At the front right leg of a small guarded aircraft, the end of the lower guard rail needs a support from the leg. Take the datum on the leg's axis, x forward, y inboard, z up. The leg is a plain 10 mm tube whose top leans 5° forward and 5° inboard.

The rail is 14 mm wide and 4 mm thick. Its M3 end hole is at x 25.8, y −28.2, its top face is at z −9, and it runs nearly square to the line from the leg. Rotor blades sweep past 18 mm behind the leg's axis, from z 12 upward. In the worst wall strike the joint at the leg sees an estimated 3.5 N m of bending, and this corner may also brush door frames. Six a year.

A tilted collar and a curved arm, six times a year, suit sintered PA12: no mould, and no supports to remove.

The collar is 16 mm round and 8 mm high, split by a 1 mm slit. An M3 screw through its ears pinches it on the plain tube, so the leg needs no hole and the height can be set at assembly.

From there a beak 13 mm wide runs out over the rail. Close to the collar it is about 7 mm deep, which, with its chamfered top edges, puts some 36 MPa on it at 3.5 N m. That is a good part of what sintered nylon bears, so I want it tested. Over the rail it is about 9.5 mm thick, enough for a 6 mm threaded insert from below.

The tip carries on past the rail and turns down outside it, starting 1.4 mm clear of the edge at mid-width and, as the rail is not quite square to the beak, 0.6 mm clear at one side. At this spot a door frame meets nylon before the rail. The beak also has a 5 mm round nub on top, near the leg.

The model, in CadQuery:

```python
"""Front right clip."""

import math
import cadquery as cq

ROTOR_X, ROTOR_Y = 165, 170
M3_CLEAR = 3.2
INSERT_D = 4
INSERT_L = 6
SMALL_TUBE = 10
SIDE_Z = 151
RAIL_W = 14
RAIL_R = 172
RAIL_END_ANGLE = 40
LOWER_RAIL_T = 4
LOWER_RAIL_Z = 72
LOWER_RAIL_RUN = 100
LEG_X = 341
LEG_LEAN = 5
LEG_SPLAY = 5
SLIT = 1
COLLAR_D, COLLAR_H, EAR_REACH, EAR_T, EAR_SCREW = 16, 8, 14.5, 8, 10.5
FRONT_CLIP_Z = 85
BEAK_W = 13
BEAK_NUB = (12, 5, 21)  # reach from the leg, diameter, height over the lower rail
BEAK_TOP = [(3, 12.5), (20, 13), (38, 9.5), (51, 2), (57, -6)]


def sin(degrees):
    return math.sin(math.radians(degrees))


def cos(degrees):
    return math.cos(math.radians(degrees))


def rail_point(angle, run=0.0):
    """On the rail's middle line: at that angle round the rotor, then run along the tangent."""
    return (ROTOR_X + RAIL_R * cos(angle) + run * sin(angle), ROTOR_Y + RAIL_R * sin(angle) - run * cos(angle))


LOWER_RAIL_END = rail_point(RAIL_END_ANGLE, LOWER_RAIL_RUN)
LEG_UP = cq.Vector(sin(LEG_LEAN), -cos(LEG_LEAN) * sin(LEG_SPLAY), cos(LEG_LEAN) * cos(LEG_SPLAY))


def leg_point(z):
    """The rear right leg's axis at that height."""
    return cq.Vector(LEG_X, ROTOR_Y, SIDE_Z) - LEG_UP * ((SIDE_Z - z) / LEG_UP.z)


def clip_frames(z):
    """For a rear right clip whose origin is on the leg at that height: the collar (its ears inboard) and the rail's screw."""
    screw = cq.Vector(*LOWER_RAIL_END, LOWER_RAIL_Z + LOWER_RAIL_T) - leg_point(z)
    return cq.Plane(origin=(0, 0, 0), xDir=cq.Vector(1, 0, 0).cross(LEG_UP), normal=LEG_UP), screw


def clip(z):
    """A pinch collar on the leg, with an arm that lies on the lower rail's end."""
    collar, screw = clip_frames(z)
    reach = math.hypot(screw.x, screw.y)
    hook = reach + RAIL_W / 2 + 1.5
    arm = cq.Plane(origin=(0, 0, screw.z), xDir=(screw.x, screw.y, 0), normal=(0, 0, 1))
    side = cq.Plane(origin=(0, 0, screw.z), xDir=(screw.x, screw.y, 0), normal=(screw.y, -screw.x, 0))

    beak = (
        cq.Workplane(side)
        .moveTo(*BEAK_TOP[0])
        .spline(BEAK_TOP[1:], includeCurrent=True)
        .lineTo(hook + 6, BEAK_TOP[-1][1] - 1)
        .lineTo(hook, 0)
        .lineTo(reach - RAIL_W / 2 - 3, 0)
        .lineTo(14, 6)
        .lineTo(BEAK_TOP[0][0], 6)
        .close()
        .extrude(BEAK_W / 2, both=True)
        .edges("%BSPLINE")
        .chamfer(1.5)
    )
    nub = (
        cq.Workplane(arm)
        .workplane(offset=BEAK_NUB[2] / 2)
        .moveTo(BEAK_NUB[0], 0)
        .circle(BEAK_NUB[1] / 2)
        .extrude(BEAK_NUB[2] / 2)
        .faces(">Z")
        .edges()
        .fillet(BEAK_NUB[1] / 3)
    )
    ring = cq.Workplane(collar).circle(COLLAR_D / 2).extrude(COLLAR_H / 2, both=True)
    ears = cq.Workplane(collar).box(EAR_REACH, EAR_T, COLLAR_H, centered=(False, True, True))

    tube = cq.Workplane(collar).circle(SMALL_TUBE / 2).extrude(1.5 * COLLAR_H, both=True)
    slit = cq.Workplane(collar).box(2 * EAR_REACH, SLIT, 3 * COLLAR_H, centered=(False, True, True))
    ear_hole = (
        cq.Workplane(collar.rotated((90, 0, 0)))
        .moveTo(EAR_SCREW, 0)
        .circle(M3_CLEAR / 2)
        .extrude((EAR_T + 1) / 2, both=True)
    )
    rail_hole = cq.Workplane("XY", origin=screw.toTuple()).circle(INSERT_D / 2).extrude(INSERT_L + 0.5)

    return beak.union(nub).union(ring).union(ears).cut(tube).cut(slit).cut(ear_hole).cut(rail_hole)


def make_front_left_clip():
    return clip(FRONT_CLIP_Z)


result = make_front_left_clip().mirror("XZ")
```
